This closes the cable end of a rail cart's frame; 20 are needed a year. Heights are from the rail's top, sideways sizes from the cart's middle. The deck's underside is at 475, the frame's lower edge at 50, and the side skirts' outer faces are 1,495 out. Behind the plate end four 20 mm webs, centred 945 and 1,195 out on each side. Foam buffers 125 across strike it 1,070 out at height 120, with 700 J each. The supply cable leaves at the middle between rollers that reach up to 110; their two hanging bars, 175 wide overall, fix to its back and end at 188. An obstacle sensor 50 mm square looks out 308 to the left at 286, and its holder has two M5 threads 36 apart, 40 lower. A rating plate takes four M6 screws on 190 x 70, centred 85 to the left at 329.

One flat plate of 12 mm S235, 2,990 x 425, closes the whole end and is cut in one go with its openings.

The lower edge is relieved to a height of 127, which clears the rollers by 17 mm and leaves 61 mm of plate for their bars. The relief is 1,710 wide below and 1,510 above, with 50 mm radii. It ends over 60 mm short of the inner webs, so the plate is whole where the buffers strike, with a web on each side of the blow.

The sensor's window is 60 x 53 with rounded corners: 5 mm to spare at each side and little above or below. Two 5.5 mm holes under it take the holder's screws from outside.

At 12 mm the plate is thick enough to tap M6 directly for the rating plate. These small holes are drilled after cutting.

CAD program (CadQuery, mm):

```python
"""Near end plate, seen from outside: x from the cart's middle, y up from 120 below the rail's top, z outward from the plate's back."""

import cadquery as cq

SIDES = (-1, 1)
CORNERS = [(sx, sy) for sy in SIDES for sx in SIDES]  # lower left, lower right, upper left, upper right
CLEAR = {3: 3.2, 4: 4.5, 5: 5.5, 6: 6.6, 8: 9, 10: 11, 12: 13.5, 16: 17.5, 20: 24}
RAIL_H = 107
RAIL_PAD_T = 13
RAIL_TOP = RAIL_PAD_T + RAIL_H
CART_W = 3000
FRAME_Z = RAIL_TOP + 50
DECK_Z = RAIL_TOP + 475
DECK_LIP = 5
END_T = 12
SIDE_X = CART_W / 2 - DECK_LIP
RELIEF_LOW_W, RELIEF_HIGH_W, RELIEF_H, RELIEF_R = 1710, 1510, 77, 50
WINDOW, WINDOW_R, WINDOW_Z = (60, 53), 5, RAIL_TOP + 286
NEAR_WINDOW_X = -308
SENSOR_SCREW_PITCH, SENSOR_SCREW_Z = 36, WINDOW_Z - 40
SIGN_HOLES = [(-85 + sx * 95, RAIL_TOP + 329 + sz * 35) for sx, sz in CORNERS]  # M6 for a rating plate


def end_plate(window_x):
    low, high, top = RELIEF_LOW_W / 2, RELIEF_HIGH_W / 2, FRAME_Z + RELIEF_H
    window = (
        cq.Workplane("XY")
        .center(window_x, WINDOW_Z)
        .rect(*WINDOW)
        .extrude(END_T)
        .edges("|Z")
        .fillet(WINDOW_R)
    )
    return (
        cq.Workplane("XY")
        .polyline([(-SIDE_X, FRAME_Z), (-low, FRAME_Z), (-high, top), (high, top), (low, FRAME_Z), (SIDE_X, FRAME_Z), (SIDE_X, DECK_Z), (-SIDE_X, DECK_Z)])
        .close()
        .extrude(END_T)
        .edges("|Z")
        .edges(cq.selectors.BoxSelector((-low - 1, FRAME_Z - 1, -1), (low + 1, top + 1, END_T + 1)))
        .fillet(RELIEF_R)
        .cut(window)
        .pushPoints(sensor_screws(window_x))
        .circle(CLEAR[5] / 2)
        .cutBlind(END_T)
    )


def sensor_screws(window_x):
    return [(window_x + s * SENSOR_SCREW_PITCH / 2, SENSOR_SCREW_Z) for s in SIDES]


plate = end_plate(NEAR_WINDOW_X).pushPoints(SIGN_HOLES).circle(6 / 2).cutBlind(END_T)

result = plate
```
